- Behind the intake wall of a soldering fume extractor sits an LED board, in the stream of sticky flux smoke. This part keeps the smoke off the board and its plug.
- Datum: the wall's flat rear face, 2.7 below the lamp's axis, mm; x along the board, y up, depth away from the wall.
- Board: 82 x 18, centre at y −0.8, its back at depth 5.1. Two 2.4 holes at x ±31, y 1.2 take ST2.2 screws driven from behind into the lamp's lens.
- Plug: needs 6 clear behind the board, and its wires need 10 beyond the board's end to bend.
- Wires: a bundle 2.6 across leaves at the −x end, y −6.
- Air slots in the wall begin below y −12.6 and must stay open.
- Loads: only its own weight and the screws. 8,000 a year.

Little loads this part, so it is a thin tray: injection moulded ABS with 1.6 mm walls, parted at the rim and without undercuts.

It is 108 x 24 x 13 mm. The length leaves 11.4 mm inside beyond each end of the board for the wires. The depth leaves 6.3 mm behind the board for the plug. The lower edge lies at y −12, just clear of the air slots.

It needs no screws of its own. Two hollow posts bear on the board's back, and the board's screws pass through them and clamp both. The heads sit in wells 5.4 mm wide on a 2.4 mm floor, which keeps the screws short.

A notch in the rim at one end takes the wires, so the cover can go on after the plug is in. Sealant then closes the notch.

The part in build123d (millimetres):

```python
"""Lamp cover. The rim lies on the wall at z = 0, and depth runs along -z."""

from math import radians, tan
from build123d import *

WALL = 3
DRAFT = 1
SMALL_CLEAR = 2.4
COVER_T = 1.6
COVER_SEAT = 2.4
HEAD_ROOM = 5.4
LAMP_DEEP = 6.5
LIGHT_DROP = 3.5
LIGHT_HOLES = [(-31, 2), (31, 2)]
LAMP_BOX, COVER_DROP, LAMP_LEAD_V, LAMP_LEAD_D = (108, 24, 13), 2.7, -6, 2.6
PCB_T = 1.6
LAMP_COVER = LAMP_BOX, [(x, y - LIGHT_DROP + COVER_DROP) for x, y in LIGHT_HOLES], WALL - LAMP_DEEP - PCB_T
UP = (Align.CENTER, Align.CENTER, Align.MIN)
LAMP_LEAD = Vector((COVER_T - LAMP_BOX[0]) / 2, LAMP_LEAD_V, -LAMP_LEAD_D / 2)


def pad(plane, w, h, r, depth, draft=DRAFT):
    """A rounded block that is w x h on the plane and narrows away from it."""
    less = abs(depth) * tan(radians(draft))
    with BuildPart() as part:
        for at, d in ((0, 0), (depth, less)):
            with BuildSketch(plane.offset(at)):
                RectangleRounded(w - 2 * d, h - 2 * d, r - d) if r else Rectangle(w - 2 * d, h - 2 * d)
        loft(ruled=True)
    return part.part


def eased(block, radius, end):
    """The block with its bottom (0) or top (-1) edges rounded."""
    return block.fillet(radius, block.edges().group_by(Axis.Z)[end])


def pegs(places, d, tip, root, plane=Plane.XY, draft=DRAFT / 2):
    """Drafted bosses or cored holes, d across at the tip."""
    long = abs(tip - root)
    with BuildPart() as part:
        with Locations([plane.location * Pos(x, y, root) * Rot(X=0 if tip > root else 180) for x, y, *_ in places]):
            Cone(d / 2 + long * tan(radians(draft)), d / 2, long, align=UP)
    return part.part


def lamp_lead_notch():
    return pad(Plane((LAMP_LEAD.X, LAMP_LEAD.Y, 0)), LAMP_LEAD_D + 0.2, 2 * COVER_T, 0, -LAMP_LEAD_D, 3)


def tray(size, inset):
    """A cover's form under its rim, or the room in it."""
    w, h, deep = size
    return eased(pad(Plane.XY, w - 2 * inset, h - 2 * inset, 3 - inset, inset - deep), 2.2 - inset, 0)


def head_wells(size, screws, board):
    return pegs(screws, HEAD_ROOM, board - COVER_SEAT, -size[2], draft=DRAFT)


def cover(size, screws, board):
    """Keeps the smoke off a board and its plug. The board's own screws hold it, by two posts that bear on the board's back."""
    with BuildPart() as part:
        add(tray(size, 0))
        add(tray(size, COVER_T), mode=Mode.SUBTRACT)
        add(pegs(screws, HEAD_ROOM + 2 * COVER_T, board, COVER_T - size[2], draft=DRAFT))
        add([head_wells(size, screws, board), pegs(screws, SMALL_CLEAR, board - COVER_SEAT, board)], mode=Mode.SUBTRACT)
    return part.part


with BuildPart() as part:
    add(cover(*LAMP_COVER))
    add(lamp_lead_notch(), mode=Mode.SUBTRACT)

result = part.part
```
